- Closes the cell box in a toy's belly and carries the lower contacts of four upright AA cells.
- Datum: centre of the box's mouth. Cells stand at (±8.1, ±8.1).
- Mouth: 32.6 mm square inside. The belly's opening is 36.2 mm square, and 11.6 mm wide over the screws.
- Threaded inserts: M3, 4 mm deep, at x ±22.3. The M3 × 6 screws must stay with the open door; each has a retaining washer, 6 by 0.5 mm.
- Contact springs, 3.8 mm inside, at (8.1, 8.1) and (−8.1, −8.1). The other two cells have their plus down, on contact strips 8.2 mm wide and 0.4 mm thick, which run along Y from under the springs.
- A cell's plus nub is 5.1 mm wide and 1.2 mm high. A reversed cell must not touch a plus strip.
- Load: 4 N from each cell, for years.
- 50,000 a year.

Four cells push with 16 N for years, and plastic creeps, so stiffness decides the section. Over years ABS yields as if its modulus were only about 1,000 N/mm². Taken as a beam between the screws, a plain 2.2 mm plate would then bow by about 0.8 mm. A rib 3.6 mm high on the outside, running round both screws, cuts that to about 0.2 mm, little beside the 3 mm by which the contact springs are pressed. Shorter ribs reach from it under the cells.

The plate is 35.6 mm square, with an 11 mm wide ear at each screw. Recesses of 6.2 by 0.5 mm on the inside take the retaining washers. Four low corner rims enter the box's mouth with 0.15 mm to spare and centre the door.

Pegs of 3.5 mm hold the springs. Beside each plus strip stand two shoulders, 1 mm high and 8.6 mm apart. A nub reaches between them, but a reversed cell's flat end rests on them, 0.6 mm off the strip. Injection moulding forms all of this in one piece.

The part in FreeCAD (millimetres):

```python
"""Battery door. Z points up into the box; the centre of the box's mouth, the brief's datum, lies at (4, 0, -37.5)."""

import math
import FreeCAD as App
import Part
from FreeCAD import Vector

DRAFT = 1.0
RIB = 1.3


def tan(degrees):
    return math.tan(math.radians(degrees))


def oblong(x0, y0, x1, y1, z):
    return Part.makePolygon([Vector(x0, y0, z), Vector(x1, y0, z), Vector(x1, y1, z), Vector(x0, y1, z), Vector(x0, y0, z)])


def prism(x0, y0, x1, y1, z0, z1, draft=DRAFT):
    """The oblong at z0, drawn to z1; it narrows on the way by the draft, or widens if that is negative."""
    by = abs(z1 - z0) * tan(draft)
    return Part.makeLoft([oblong(x0, y0, x1, y1, z0), oblong(x0 + by, y0 + by, x1 - by, y1 - by, z1)], True, True)


def slot(a, b, d, z):
    """An outline with round ends about a and b, which lie along x."""
    r = d / 2
    p, q = Vector(a[0], a[1], z), Vector(b[0], b[1], z)
    along, across = Vector(r, 0, 0), Vector(0, r, 0)
    return Part.Wire([
        Part.LineSegment(p - across, q - across).toShape(),
        Part.Arc(q - across, q + along, q + across).toShape(),
        Part.LineSegment(q + across, p + across).toShape(),
        Part.Arc(p + across, p - along, p - across).toShape(),
    ])


def stadium(a, b, d, z0, z1, draft=DRAFT):
    """A prism with round ends about a and b."""
    return Part.makeLoft([slot(a, b, d, z0), slot(a, b, d - 2 * abs(z1 - z0) * tan(draft), z1)], True, True)


BOX_X = 4
BOX_HALF = 18
BOX_MOUTH = -37.5
LUG_REACH = 22.3
DOOR_EAR = 11
CELL_OFFSET = 8.1
CELLS = [(BOX_X + x * CELL_OFFSET, y * CELL_OFFSET) for x, y in ((1, 1), (1, -1), (-1, -1), (-1, 1))]  # in series; the first and third have their plus up
DOOR_THICK = 2.2
STRIP = 0.4
CONTACT_WIDTH = 8.2
SPRING_PEG_D = 3.5
DOOR_RIB, GUARD = (1.8, 3.6), STRIP + 0.6  # a rib's width and height; shoulders that keep a reversed cell's flat end off the plus contact
RETAINER = (6, 0.5)  # a washer on its thread keeps each screw in the door
LUGS = ((BOX_X - LUG_REACH, 0), (BOX_X + LUG_REACH, 0))


def square(half):
    return BOX_X - half, -half, BOX_X + half, half


def guards(cell, z0, z1):
    """Two shoulders beside a plus contact, which only the cell's nub reaches between."""
    near = CONTACT_WIDTH / 2 + 0.2
    x, y = CELLS[cell]
    return [prism(left, y - 3, left + RIB, y + 3, z0, z1) for left in (x + near, x - near - RIB)]


def make_battery_door():
    face, (wide, high) = BOX_MOUTH - DOOR_THICK, DOOR_RIB

    half = BOX_HALF - 0.2
    plate = Part.makeBox(2 * half, 2 * half, DOOR_THICK, Vector(BOX_X - half, -half, face))
    plate = plate.makeFillet(1, [e for e in plate.Edges if e.BoundBox.ZLength > DOOR_THICK / 2])
    ears = Part.Face(slot(*LUGS, DOOR_EAR, face)).extrude(Vector(0, 0, DOOR_THICK))
    piece = plate.fuse(ears).removeSplitter()
    piece = piece.cut([Part.makeCylinder(1.65, DOOR_THICK + 2, Vector(x, y, face - 1)) for x, y in LUGS])

    # outside, a rib runs round both screws, and others reach from it under the cells
    ribs = []
    for x, y in CELLS:
        y0, y1 = sorted((math.copysign(DOOR_EAR / 2 - 1, y), math.copysign(BOX_HALF - 2, y)))
        ribs.append(prism(x - wide / 2, y0, x + wide / 2, y1, face, face - high + 1))
    piece = piece.fuse(ribs)
    ring = stadium(*LUGS, DOOR_EAR - 0.6, face, face - high).cut(
        stadium(*LUGS, DOOR_EAR - 0.6 - 2 * wide, face, face - high, -DRAFT))
    piece = piece.fuse(ring.Solids)
    piece = piece.cut([Part.makeCylinder((RETAINER[0] + 0.2) / 2, RETAINER[1], Vector(x, y, BOX_MOUTH - RETAINER[1]))
                       for x, y in LUGS])

    corners = prism(*square(BOX_HALF - 1.85), BOX_MOUTH, BOX_MOUTH + 1, 8)
    corners = corners.cut(prism(*square(BOX_HALF - 2.75), BOX_MOUTH, BOX_MOUTH + 1, -8))
    corners = corners.cut(Part.makeBox(50, 26, 2, Vector(-20, -13, BOX_MOUTH)))
    corners = corners.cut(Part.makeBox(26, 40, 2, Vector(BOX_X - 13, -20, BOX_MOUTH)))
    pegs = [Part.makeCylinder(SPRING_PEG_D / 2, 2.2, Vector(*CELLS[k], BOX_MOUTH)) for k in (0, 2)]
    shoulders = [guard for k in (1, 3) for guard in guards(k, BOX_MOUTH, BOX_MOUTH + GUARD)]
    return piece.fuse(corners.Solids + pegs + shoulders)


result = make_battery_door()
Part.show(result)
```
